Under a quadcopter, one plate closes the joint of the four arms against the main deck above. Positions are from the frame's centre, x aft and y to port.

- Arms run out at 45°, each with M4 screws 32 and 66.5 mm from the centre. Two more M4 screws sit at (0, ±26). Screw heads are 7.6 mm across and bear on this plate.
- The deck supports each arm to 88 mm from the centre; this plate should not shorten that grip.
- At full thrust each arm pulls outward on the plate with 1.6 kN.
- Four board screws with 5.7 mm heads, on a 30.5 mm square, must be reachable with a key from below.
- A 7.5 kg payload hangs from M3 screws at (±31.5, 0), (31.5, 15) and (−31.5, −15).
- Mass counts. Rain and dust are normal.
- Build rate: 2,000 a year.

The pull lies in the plate's own plane, so thin sheet serves: 3 mm phenolic laminate, routed. As listed it proves fits on the ground. Flight calls for carbon-epoxy.

The outline is 140 × 124 mm, with lobes that reach 88 mm along each arm and so match the deck's support. Between the arms, where little load runs, the sides draw in to a waist and two trapezoid windows save mass. Their inner edges stop 33 mm from the centre line, which leaves 4.9 mm of plate beside each cross screw's hole.

The ten M4 holes are 4.2 mm. Four 6.5 mm holes let the board screws' heads through, so a key reaches them without opening the joint. The payload holes are 3.2 mm. There is also a 5.5 mm centre hole and two 2.5 mm holes on the centre line. Edges are chamfered 0.3 mm, except at the payload holes and the two 2.5 mm holes.

The model, in FreeCAD:

```python
"""Clamp plate, drawn upside down: z = 0 lies against the arms and z points to the ground."""

import math
import FreeCAD as App
import Part
from FreeCAD import Vector

PLATE_T = 3
PLATE_CHAMFER = 0.3
M3_CLEAR = 3.2
M4_CLEAR = 4.2
ACCESS_D = 6.5  # passes the head of a board screw
CENTRE_D = 5.5
STACK_PITCH = 30.5  # M3 square of flight and motor controllers
ARM_ANGLES = (45, 135, 225, 315)
ROOT_SCREWS = (32, 66.5)  # from the frame's centre
CROSS_SCREW = 26
WAIST_X, WAIST_Y = 50.5, 32
LOBE_X, LOBE_Y = 75, 62
WAIST_R, LOBE_R = 5, 4.5
WINDOW_IN_X, WINDOW_IN_Y = 12.5, 33
WINDOW_OUT_X, WINDOW_OUT_Y = 38, 55
WINDOW_IN_R, WINDOW_OUT_R = 5, 3
ACCESSORY_X, ACCESSORY_Y = 31.5, 15  # M3 screws of a payload mount run up past the arms and through the deck, to nuts above it
TIE_HOLES = ((-47.5, 0), (37.5, 0))
TIE_D = 2.5


def polar(r, degrees, x=0):
    return x + r * math.cos(math.radians(degrees)), r * math.sin(math.radians(degrees))


def square(pitch, x=0):
    return [(x + i * pitch / 2, j * pitch / 2) for i, j in ((1, 1), (-1, 1), (-1, -1), (1, -1))]


CLAMP_POINTS = [polar(r, a) for a in ARM_ANGLES for r in ROOT_SCREWS] + [(0, CROSS_SCREW), (0, -CROSS_SCREW)]
STACK_POINTS = square(STACK_PITCH)
ACCESSORY_POINTS = [(side * ACCESSORY_X, side * y) for side in (1, -1) for y in (0, ACCESSORY_Y)]


def rounded(corners):
    """A polygon from its corners (x, y, radius)."""
    points = [Vector(x, y, 0) for x, y, _ in corners]
    arcs = []
    for i, (_, _, radius) in enumerate(corners):
        corner = points[i]
        back = (points[i - 1] - corner).normalize()
        ahead = (points(i + 1) if callable(points) else points[(i + 1) % len(points)]) - corner
        ahead.normalize()
        half_angle = back.getAngle(ahead) / 2
        reach = radius / math.tan(half_angle)
        inward = (back + ahead).normalize()
        middle = corner + inward * (radius / math.sin(half_angle) - radius)
        arcs.append((corner + back * reach, middle, corner + ahead * reach))
    edges = []
    for i, (start, middle, end) in enumerate(arcs):
        edges.append(Part.Arc(start, middle, end).toShape())
        edges.append(Part.LineSegment(end, arcs[(i + 1) % len(arcs)][0]).toShape())
    return Part.Face(Part.Wire(edges))


def symmetric(half):
    """The same from the corners on one side of the x axis."""
    return rounded(half + [(x, -y, radius) for x, y, radius in reversed(half) if y])


def face_edges(part):
    """The edges of a plate's two flat faces."""
    return [e for e in part.Edges if abs(e.CenterOfMass.z - PLATE_T / 2) > PLATE_T / 4]


def clamp_outline():
    return symmetric([(WAIST_X, WAIST_Y, WAIST_R), (LOBE_X, LOBE_Y, LOBE_R), (-LOBE_X, LOBE_Y, LOBE_R), (-WAIST_X, WAIST_Y, WAIST_R)])


def side_windows():
    """The two openings between the arms."""
    corners = [(WINDOW_IN_X, WINDOW_IN_Y, WINDOW_IN_R), (WINDOW_OUT_X, WINDOW_OUT_Y, WINDOW_OUT_R), (-WINDOW_OUT_X, WINDOW_OUT_Y, WINDOW_OUT_R), (-WINDOW_IN_X, WINDOW_IN_Y, WINDOW_IN_R)]
    return [rounded(corners), rounded([(x, -y, radius) for x, y, radius in reversed(corners)])]


def holes(points, diameter):
    """Cylinders that cut right through the plate."""
    return [Part.makeCylinder(diameter / 2, PLATE_T + 2, Vector(x, y, -1)) for x, y in points]


plate = clamp_outline().extrude(Vector(0, 0, PLATE_T))
windows = [w.translated(Vector(0, 0, -1)).extrude(Vector(0, 0, PLATE_T + 2)) for w in side_windows()]
plate = plate.cut(windows + holes([(0, 0)], CENTRE_D) + holes(CLAMP_POINTS, M4_CLEAR) + holes(STACK_POINTS, ACCESS_D))
plate = plate.makeChamfer(PLATE_CHAMFER, face_edges(plate))
plate = plate.cut(holes(ACCESSORY_POINTS, M3_CLEAR) + holes(TIE_HOLES, TIE_D))

result = plate
Part.show(result)
```
